A chip guard slides up and down the front of a drill's head. We need the fixed piece it slides on. The datum is the lower of two M5 tapped holes, 40 mm apart, in a vertical rib 14 mm wide.

The guard is fixed to an aluminium channel that wraps round your piece. Inside, the channel is 29.2 mm wide and 5.2 mm deep; its floor runs 5 mm in front of the rib's face. Its back is open 20 mm wide to pass the rib. Two 4 mm stop screws cross the channel, 264 mm apart, one below your piece and one above, and the guard needs 140 mm of travel between them. At the top of that travel the lower screw's axis is 17 mm below the datum.

Guard and channel weigh about 0.4 kg. They must stay at any height where the operator leaves them, in spite of oil and shaking. We make 1,500 drills a year.

The travel sets the length: 264 − 4 − 140 = 120 mm, and the ends themselves are the stops. The lower end lies 17 − 2 = 15 mm below the datum, the upper end 105 mm above it. The section is a stock size of bright flat bar, 28.575 × 4.76 mm. In the channel it has 0.6 mm of play sideways and 0.2 mm or a little more at front and back, so it slides without machining. S235 is strong enough for a light guard, and zinc keeps off rust.

Nothing may stand proud of the front, because the channel's floor passes 0.24 mm away. Both M5 holes are therefore countersunk, 11.4 mm across, for flat heads.

Midway between them is a 12 mm hole for a felt plug, 7 mm long. Rib and channel squeeze the felt to 5 mm, and its friction holds the guard at any height. There are 8 mm of steel between the felt and each countersink. The bar is sawn, drilled and countersunk.

The part in OpenSCAD (millimetres):

```openscad
// Guard support. z points up and y to the front; the datum, the lower M5 hole in the rib's face, is at (0, 60, 135).

$fn = 96;

rib_face = 60;
support_z = [120, 240];
support_w = 28.575;
support_t = 4.76;
support_screws = [135, 175];
screw_d = 5.5;
csk_d = 11.4;
felt_z = 155;
felt_d = 12;
eps = 0.01;

// Through hole along y, from the rib's face to the front
module hole(d) {
    translate([0, rib_face - eps, 0])
        rotate([-90, 0, 0])
            cylinder(d = d, h = support_t + 2 * eps);
}

// Through hole with a 90 degree countersink in the front
module csk_hole(d, csk_d) {
    hole(d);
    translate([0, rib_face + support_t - csk_d / 2, 0])
        rotate([-90, 0, 0])
            cylinder(r1 = 0, r2 = csk_d / 2 + eps, h = csk_d / 2 + eps);
}

module support() {
    difference() {
        translate([-support_w / 2, rib_face, support_z[0]])
            cube([support_w, support_t, support_z[1] - support_z[0]]);

        for (z = support_screws)
            translate([0, 0, z])
                csk_hole(screw_d, csk_d);

        translate([0, 0, felt_z])
            hole(felt_d);
    }
}

support();
```
